This contact links a busway's earth bar to the plug-in box above, indoors. Heights count from the top cover's outer face, x across and y along from the housing's middle.

The copper earth bar, 2 mm thick, stands at x = -12.25, its top at height -4. At y = 36 it's slotted through, 40.2 long and 10 deep, with 3.5 mm corners. An earthed aluminium flange, 3 thick, runs from x = -13.25 to -40.75, its top at -2.5 and inner corner rounded to 2. The cover's window ends at x = -40.

The box's jaw comes down at x = -38, y = 36: two leaves 35 wide, 1.2 open, sliding with 100 N either way. Grooves 2.6 wide, 40.6 over their ends, guide the contact. Earth must connect before the live contacts, which end at 14, but stay below the deck at 22.5. Yearly need: 3,000.

Earth has to meet its jaw first, so the tip stands at height 18: 4 mm above the live ones.

The tab is copper strip, 2 x 40 mm, blanked and cranked in a die. At 2 mm it lies flush in the bar's slot, is welded there and tinned with the bar.

From the bar it steps out 25.75 mm, lying on the flange. The 2 mm inside bend follows the flange's rounded corner. A push from the jaw goes down into the flange.

A pull would bend the root: 100 N x 25.75 mm over 26.7 mm³ is 97 MPa, too much for copper softened by welding, at about 70. So a 5.5 mm hole at x = -25 takes an M4 screw into the flange. That leaves 100 x 13 / 23 = 57 MPa at the hole.

Chamfers of 0.8 mm thin the nose to 0.4, which enters the 1.2 mm jaw freely.

The part in CadQuery (millimetres):

```python
"""Earth tab, built about its root: x = 0, y = 0 here is x = -12.25, y = 36 from the housing's middle. Height 0 is the top cover's outer face."""

import cadquery as cq

HEIGHT = 115
WEB_T = 2.5
LIP_OUT = 24.5
BAR_T, EARTH_T, BAR_H = 4, 2, 58
WRAP_T, BINDING_T = 0.5, 0.75
JOINT_T = 1
PAD_SET = 0.75
TAB_PITCH = 19
TAB_W, TAB_LEAD = 40, 0.8  # the nose enters a jaw that is 1.2 open and spreads each leaf 0.4
TAB_LAP = 10
SEAT_R = 3.5
TAB_R = 2  # the bends' inside radius
TAB_TOP, EARTH_LEAD = 14, 4  # the live tabs' height above the cover, and how much higher the earth tab stands, so that it makes first
BOND_X, BOND_HOLE = 25, 5.5  # a screw holds the earth tab down on the earth channel's flange
MID_Z = HEIGHT / 2
TOP_Z = HEIGHT - LIP_OUT  # the top cover's outer face
WRAPPED_T = BAR_T + 2 * WRAP_T
LEAF_T = JOINT_T - WRAP_T
STACK_PITCH = WRAPPED_T + LEAF_T
STACK_W = 3 * STACK_PITCH + WRAPPED_T
SIDE_X = (STACK_W + EARTH_T) / 2 + BINDING_T + PAD_SET
EARTH_X = EARTH_T / 2 - SIDE_X
BAR_TOP = MID_Z + BAR_H / 2 - TOP_Z  # the tabs' heights count from the top cover's outer face
TAB_FOOT = BAR_TOP - TAB_LAP  # the copper's lower end

top = TAB_TOP + EARTH_LEAD
blade = -2 * TAB_PITCH - EARTH_X  # the blade's x, from the root
half = EARTH_T / 2
under, over = -WEB_T, EARTH_T - WEB_T  # the step lies on the channel's flange

# The tab rises from its bar, steps aside and rises again in its slot.
tab = (
    cq.Workplane("XZ")
    .polyline([
        (half, TAB_FOOT),
        (half, over),
        (blade + half, over),
        (blade + half, top),
        (blade - half, top),
        (blade - half, under),
        (-half, under),
        (-half, TAB_FOOT),
    ])
    .close()
    .extrude(TAB_W / 2, both=True)
)

# bends, inside and outside
for radius, corners in (
    (TAB_R, ((-half, 0, under), (blade + half, 0, over))),
    (TAB_R + EARTH_T, ((half, 0, over), (blade - half, 0, under))),
):
    for corner in corners:
        tab = tab.edges("|Y").edges(cq.selectors.NearestToPointSelector(corner)).fillet(radius)

tab = tab.faces("<Z").edges("|X").fillet(SEAT_R)
tab = tab.faces(">Z").edges().chamfer(TAB_LEAD)  # lead-in for the jaws

result = tab.copyWorkplane(cq.Workplane("XY", origin=(-BOND_X - EARTH_X, 0, 0))).hole(BOND_HOLE)
```
